- One of two cross-members of a model helicopter's landing gear. It joins the belly to both skids.
- Datum: the ground, and the craft's middle plane.
- Belly: a flat underside 78 mm up, reaching 26 mm to each side. M3 threads face down behind its 2 mm plate, 10 mm to each side.
- Skids: 10 mm tubes running fore and aft, 125 mm to each side, axes 7 mm up. They must not slide or turn, and must come off for replacement.
- Load: up to 83 N upward on each foot in a hard flat landing. It should flex rather than crack.
- Small packs get strapped to the legs' outer faces, which should be flat and about 18 mm wide.
- Grass, fuel and oil. Often broken.
- 600 a year.

A part that gets broken often has to be cheap and tough. At 600 a year a mould pays, so this is white PA6, which bends a long way before it breaks.

The legs are channels, open toward the ground, about 17 mm wide and 12 deep with 3.4 mm walls. Even walls mould well, and the section has nearly three times the stiffness of a solid 18 x 7 bar. At the belly's edge 83 N act on a 99 mm lever, which gives about 41 MPa; moist nylon yields near 45, so a drop test has to confirm it. Toward the foot, where the bending fades, the depth tapers to 7 mm.

The mould parts along the channel's rim. The belly screws sit inside the channel, out of the grass.

Each foot ends in a sleeve 30 mm long, cored by a slide from each side to 10.4 mm at its mouths. A boss above it takes a threaded insert for the set screw that locks the skid.

The model, in build123d:

```python
"""Strut."""

import math
from build123d import *

X = Vector(1, 0, 0)
Z = Vector(0, 0, 1)
ON_BASE = (Align.CENTER, Align.CENTER, Align.MIN)
CLEAR_M3 = 3.4
DRAFT = 0.6  # of the moulded pieces
SLOPE = math.tan(math.radians(DRAFT))
PLATE = 2
FRAME_BOTTOM = 80
BAR_HOLES = 10
TRACK = 250
SKID_Z = 7
SKID_D = 10
STRUT_THICK, STRUT_TIP, STRUT_TAPER, STRUT_WIDTH, STRUT_SHOULDER, SLEEVE_D, SLEEVE_LENGTH = 12, 7, 31, 18, 36, 14, 30
STRUT_WALL, STRUT_BOSS, SLEEVE_BORE = 3.4, 8, SKID_D + 0.4  # a channel, open toward the ground
STRUT_TOP = FRAME_BOTTOM - PLATE
STRUT_CROWN = STRUT_TOP - STRUT_TIP / 2
LEG_ANGLE = math.degrees(math.atan2(STRUT_CROWN - SKID_Z, TRACK / 2 - STRUT_SHOULDER))


def spot(at, z=Z, x=None):
    """A place whose z and x axes point the given ways."""
    return Location(Plane(Vector(at), x_dir=x, z_dir=z))


def polar(r, degrees, z=0.0):
    return Vector(r * math.cos(math.radians(degrees)), r * math.sin(math.radians(degrees)), z)


def rounded(points, radius):
    """A polygon with round corners."""
    if sum(a[0] * b[1] - b[0] * a[1] for a, b in zip(points, [*points[1:], points[0]])) < 0:
        points = points[::-1]
    with BuildSketch(mode=Mode.PRIVATE) as face:
        Polygon(*points, align=None)
        if radius:
            fillet(face.vertices(), radius)
    return face.sketch


def boss(d, at, way, length, mode=Mode.ADD):
    with Locations(spot(at, way)):
        Cylinder(d / 2, length, align=ON_BASE, mode=mode)


def hole(d, at, way, depth):
    boss(d, at, way, depth, Mode.SUBTRACT)


def drafted(d, at, way, length, mode=Mode.ADD):
    """A moulded boss or hole, which narrows along its way."""
    with Locations(spot(at, way)):
        Cone(d / 2, d / 2 - length * SLOPE, length, align=ON_BASE, mode=mode)


def strut_bow(top, under):
    """Seen from the front: what lies between two depths under the strut's outer face. Its legs taper to the feet."""
    foot, knee = Vector(TRACK / 2, SKID_Z), Vector(STRUT_SHOULDER, STRUT_CROWN)
    down, out, mitre = polar(1, -LEG_ANGLE), polar(1, 90 - LEG_ANGLE), Vector(math.tan(math.radians(LEG_ANGLE / 2)), 1)
    above, below = STRUT_TIP / 2 - top, STRUT_TIP / 2 - under
    half = [knee + mitre * above, foot + out * above, foot + out * (below + STRUT_THICK - STRUT_TIP), foot - down * STRUT_TAPER + out * below, knee + mitre * below]
    with BuildSketch(mode=Mode.PRIVATE) as bow:
        add(rounded([(p.X, p.Y) for p in half] + [(-p.X, p.Y) for p in half[::-1]], 0))
        fillet([v for v in bow.vertices() if abs(v.X) < TRACK / 4], 20)
    return Plane.YZ * bow.sketch


def strut_body(inset, under):
    """The bow between its drafted flanks, with round outer edges."""
    foot, crown = (STRUT_WIDTH / 2 - inset - z * SLOPE for z in (0, FRAME_BOTTOM))
    with BuildPart(mode=Mode.PRIVATE) as body:
        extrude(strut_bow(inset, under), STRUT_WIDTH, both=True)
        extrude(Plane.XZ * rounded([(-foot, 0), (foot, 0), (crown, FRAME_BOTTOM), (-crown, FRAME_BOTTOM)], 0), TRACK, both=True, mode=Mode.INTERSECT)
        fillet([edge for face in body.faces() if face.normal_at().Z > 0.5 for edge in face.edges() if abs(edge.center().X) > 1], 1 if inset else 2)
    return body.part


end = (TRACK - SLEEVE_D) / 2
with BuildPart(mode=Mode.PRIVATE) as channel:
    add(strut_body(STRUT_WALL, STRUT_THICK + 1))
    with BuildSketch():
        Rectangle(2 * STRUT_WIDTH, 2 * end)
    extrude(amount=FRAME_BOTTOM, taper=2, mode=Mode.INTERSECT)
with BuildPart() as strut:
    add(strut_body(0, STRUT_THICK))
    add(channel.part, mode=Mode.SUBTRACT)
    for s in (-1, 1):
        foot = Vector(0, s * TRACK / 2, SKID_Z)
        drafted(CLEAR_M3, (0, s * BAR_HOLES, STRUT_TOP - STRUT_WALL), Z, STRUT_WALL, Mode.SUBTRACT)
        boss(SLEEVE_D, foot - X * SLEEVE_LENGTH / 2, X, SLEEVE_LENGTH)
        drafted(STRUT_BOSS + 0.2, foot, Z, 11)
        for way in (X, -X):
            drafted(SLEEVE_BORE, foot - way * SLEEVE_LENGTH / 2, way, SLEEVE_LENGTH / 2, Mode.SUBTRACT)
        hole(3.2, foot, Z, 11)
        hole(4, foot + Z * 11, -Z, 4)

result = strut.part
```
